A wrench's grip bar slides through a hub. One small sprung part must centre the bar for spinning and keep it from being pulled out.

- Bar: 8.5 mm round, with a middle groove of 2 mm radius, 0.7 mm deep. Near each end it tapers to a 5.8 mm neck, which ends at a square shoulder back up to 8.5 mm, with a 0.2 mm edge radius.
- Guide: a 4.5 mm hole, square to the bar, opening 4.35 mm from the bar's axis.
- Spring: 4.1 mm across, pushing with 11 N when the part rides on the full bar and 6.6 N in the neck. Its near end then lies 9.25 mm from the bar's axis on the full bar.
- Must stop the bar at the shoulder against a 100 N pull, yet let it slide by hand elsewhere.
- Rubbed at every shift; some oil and dirt.
- Quantity: 8,000 a year.

A plain ball would do for the groove but not for the stop. Sunk 1.35 mm into the neck, a 4.4 mm ball meets the shoulder on its curve, and 100 N would cam it up with about 49 N, before friction, against a 6.6 N spring.

So the part is a straight-sided plunger, 4.4 mm across and 5 mm long, with a round pip 0.6 mm high. The pip has the groove's 2 mm radius and drops in to centre the bar. In the neck it overlaps the shoulder by 0.75 mm, or 0.4 mm between the rounded edges, with no slope to ride up on. About 3.5 mm of it is still guided in the hole.

The edge radii are only 0.15 mm, to keep that overlap. It is cold headed from 42CrMo4, which forms pip and body without chips, then hardened against the rubbing and blackened.

CAD program (CadQuery, mm):

```python
"""Bar plunger. Its pip drops into the bar's groove; in a neck its straight side stands in the way of the shoulder.

Z = 0 is the pip's tip, 4.25 mm from the bar's axis when it rides on the full bar; +Z points away from the bar, to the spring.
"""

from math import sqrt
import cadquery as cq

GROOVE_R = 2
FIT = 0.1
PLUNGER_HOLE, PLUNGER_L, PLUNGER_EDGE, PIP_H = 4.5, 5, 0.15, 0.6
PLUNGER_D = PLUNGER_HOLE - FIT
PIP_R = sqrt(GROOVE_R**2 - (GROOVE_R - PIP_H) ** 2)

r = PLUNGER_D / 2
plunger = (
    cq.Workplane("XZ")
    .moveTo(0, 0)
    .radiusArc((PIP_R, PIP_H), -GROOVE_R)
    .lineTo(r, PIP_H)
    .lineTo(r, PLUNGER_L)
    .lineTo(0, PLUNGER_L)
    .close()
    .revolve(360, (0, 0, 0), (0, 1, 0))
    .edges("%CIRCLE")
    .edges(cq.selectors.RadiusNthSelector(-1))
    .fillet(PLUNGER_EDGE)
)

result = plunger
```
